Design the right side of the welded frame of a 300 kg tracked mower; it carries a track's gearmotor and two pivots of the deck lift, and the frame is 800 mm long and 280 mm high. Measured from the lower near corner, the gearmotor's 72 mm pilot sits 135 mm along and 162 mm up, with M10 threads at the corners of a 68 mm square, and M16 pivot bolts pass 380 and 720 mm along, 160 mm up. The track pulls with up to 1,430 N, 81 mm outboard of the outer face, where a 6 mm doubler backs the gearmotor's seat; lugs of the moving deck pass 28 mm inboard of that face. It works outdoors in wet chaff, and 500 are needed a year.

The wall must stay flat under a pull that acts well outside it, and it has to locate a gearmotor and two pivots in one piece. I take 4 mm S235, laser-cut, so that all the holes come from one cut, and folded to a pan with flanges on all four edges. No tool has to be made for 500 a year.

The flanges are 24 mm deep over the sheet, which leaves 4 mm to the deck's lugs. The short flanges are folded first. They end 0.4 mm short of the long ones. Beside that narrow gap, each corner keeps an opening 9 mm square, where the bends stop.

The pilot hole is 72.4 mm, which locates the gearmotor within 0.4 mm and leaves room for paint. The M10 bolts get 11 mm holes and the pivot bolts 16.5 mm. All holes lie in the flat web, clear of the 5 mm bends. The wall is painted after the frame has been welded.

The part in build123d (millimetres):

```python
"""Right wall. X runs along the machine from the near end and Y up, with the wall's lower edge at Y = 190; the outer face lies on XY."""

import math
from build123d import *

SIDES = (-1, 1)  # left, right
CLEARANCE = {3: 3.4, 4: 4.5, 5: 5.5, 6: 6.6, 8: 9, 10: 11, 12: 13.5, 16: 16.5}  # holes for screws
PLATE = 4  # frame and deck sheet, bent at a radius of BEND_R
BEND_R = 5
FRAME_LENGTH = 800
RIM_Z = 470
SILL_Z = 190
WALL_FLANGE = 24
SPROCKET_Y, SPROCKET_Z = 135, 352
GEARBOX_HOLE = 72.4
GEARBOX_BOLTS = [(34 * a, 34 * b) for a in SIDES for b in SIDES]
PIVOT_Y = (380, 720)
PIVOT_Z = 350


def outline(*corners):
    """A face through corners (x, y), or (x, y, r) where the corner is rounded."""
    points, edges, ends = [Vector(*c[:2]) for c in corners], [], []
    for k, c in enumerate(corners):
        p, back, on = points[k], (points[k - 1] - points[k]).normalized(), (points[(k + 1) % len(points)] - points[k]).normalized()
        r, half = c[2] if len(c) > 2 else 0, math.radians(back.get_angle(on)) / 2
        ends.append((p + back * (r / math.tan(half)), p + on * (r / math.tan(half))))
        if r:
            edges.append(Edge.make_three_point_arc(ends[k][0], p + (back + on).normalized() * (r / math.sin(half) - r), ends[k][1]))
    edges += [Edge.make_line(ends[k - 1][1], ends[k][0]) for k in range(len(ends)) if (ends[k - 1][1] - ends[k][0]).length > 1e-6]
    face = Face(Wire(edges))
    return face if face.normal_at().Z > 0 else -face


def flange(a, b, t, r, height, over=0, up=1):
    """A flange folded square from the edge a to b of a sheet on the XY plane, which lies to the left of that edge. Its leg runs on by over at both ends, to close a corner."""
    a, b = Vector(*a), Vector(*b)
    along = (b - a).normalized()
    plane = Plane(a, x_dir=(along.Y, -along.X, 0), z_dir=along * -1)
    knee = outline((0, 0), (r + t, 0, r + t), (r + t, up * (r + t)), (r, up * (r + t)), (r, up * t, r), (0, up * t))
    leg = outline((r, up * (r + t)), (r + t, up * (r + t)), (r + t, up * height), (r, up * height))
    return Solid.extrude(plane * knee, b - a).fuse(Solid.extrude(plane.offset(over) * leg, b - a + along * (2 * over)))


inward = -1

knee = BEND_R + PLATE
y0, y1, z0, z1 = knee, FRAME_LENGTH - knee, SILL_Z + knee, RIM_Z - knee
with BuildPart() as wall:
    with BuildSketch():
        add(outline((y0, z0), (y1, z0), (y1, z1), (y0, z1)))
        with Locations((SPROCKET_Y, SPROCKET_Z)):
            Circle(GEARBOX_HOLE / 2, mode=Mode.SUBTRACT)
            with Locations(GEARBOX_BOLTS):
                Circle(CLEARANCE[10] / 2, mode=Mode.SUBTRACT)
        with Locations([(y, PIVOT_Z) for y in PIVOT_Y]):
            Circle(CLEARANCE[16] / 2, mode=Mode.SUBTRACT)
    extrude(amount=inward * PLATE)
    for a, b, over in (((y0, z0), (y1, z0), knee), ((y1, z1), (y0, z1), knee), ((y1, z0), (y1, z1), BEND_R - 0.4), ((y0, z1), (y0, z0), BEND_R - 0.4)):
        add(flange(a, b, PLATE, BEND_R, WALL_FLANGE, over, inward))

result = wall.part
```
